The lifting cylinder of a small excavator pushes on the boom from below, through a pin between two equal lugs. I need that lug.

Boom coordinates: zero at the heel pivot, x toward the tip. The 16 mm pin is at (509, 154). The boom's underside is 3 mm sheet, hollow here, with a radius of 220 mm about (477, -15). From x = 565 on it runs straight, falling at 23.6 degrees. The cylinder's eye is 25 mm wide and wants 0.5 mm of play on each side. A strengthening disc, 40 mm across and 8 thick, will be welded round the pin on each lug's outside.

The cylinder pushes at 25 to 31 degrees above x, with up to 12.9 kN when its oil is shut in, shared by both lugs. Painted; 80 a year.

Each lug takes 6.45 kN, nearly 48 mm away from a thin skin. The danger is the sheet and not the lug, so the plate widens from the pin to a foot about 150 mm long. It spreads the push along the underside. The part of the force along the skin, about 5 kN, bends the foot with 240 N m, only 11 MPa on 6 x 150 mm.

Round the pin the edge has a radius of 21 mm. On the side away from the foot this leaves a ledge of only 1 mm beside the disc, too narrow for a fillet weld. Toward the foot the plate widens, and a 3 mm fillet fits round about 220 degrees of the disc. That is 77 mm of weld with a throat of 2.1 mm, and the disc's share of the force, 8/14 or 3.7 kN, loads it with 23 MPa. The net section at the pin is 26 x 6 = 156 mm², or 41 MPa without the disc's help.

The plate is 6 mm S355, cut by laser. The foot follows the underside's curve with a drawn gap of 0.06 mm. Laser and rolled sheet both stray by more than that, so expect a few tenths, which the fillet weld bridges; a high spot that opens the gap beyond 1 mm is ground off. The program shows the finished hole; lugs and discs are first cut with holes of 15 mm, to leave metal for the reamer. The two lugs are welded 26 mm apart and get their discs, and the holes are then drilled out and reamed in line to 16 mm.

The part in CadQuery (millimetres):

```python
"""Knee lug."""

import cadquery as cq
from math import acos, atan2, cos, degrees, dist, radians, sin

ROOT_GAP = 0.06  # under a weld on a rolled face
BIG_PIN = 16
BELLY_LINE = [(184, 77), (467, 229, 220), (897, 41)]
BOOM_LUG = (509, 154)
LUG_T = 6
LUG_R = 21
LUG_FEET = ((588, 184), (428, 205))


def polar(r, angle, origin=(0, 0)):
    return (origin[0] + r * cos(radians(angle)), origin[1] + r * sin(radians(angle)))


def heading(a, b):
    return degrees(atan2(b[1] - a[1], b[0] - a[0]))


# Where the straight flanks leave the round end
right, left = [
    polar(LUG_R, heading(BOOM_LUG, foot) + side * degrees(acos(LUG_R / dist(BOOM_LUG, foot))), BOOM_LUG)
    for foot, side in zip(LUG_FEET, (-1, 1))
]

start, (bend_x, bend_y, bend_r), end = BELLY_LINE

# The space below the belly plate, less the root gap
below_belly = (
    cq.Workplane("XY")
    .polyline([start, end, (bend_x, bend_y)])
    .close()
    .offset2D(-ROOT_GAP)
    .extrude(LUG_T)
    .edges("|Z and >Y")
    .fillet(bend_r - ROOT_GAP)
)

result = (
    cq.Workplane("XY")
    .moveTo(*left)
    .threePointArc((BOOM_LUG[0], BOOM_LUG[1] - LUG_R), right)
    .lineTo(*LUG_FEET[0])
    .lineTo(bend_x, bend_y)
    .lineTo(*LUG_FEET[1])
    .close()
    .extrude(LUG_T)
    .intersect(below_belly)
    .cut(cq.Workplane("XY").center(*BOOM_LUG).circle(BIG_PIN / 2).extrude(LUG_T))
)
```
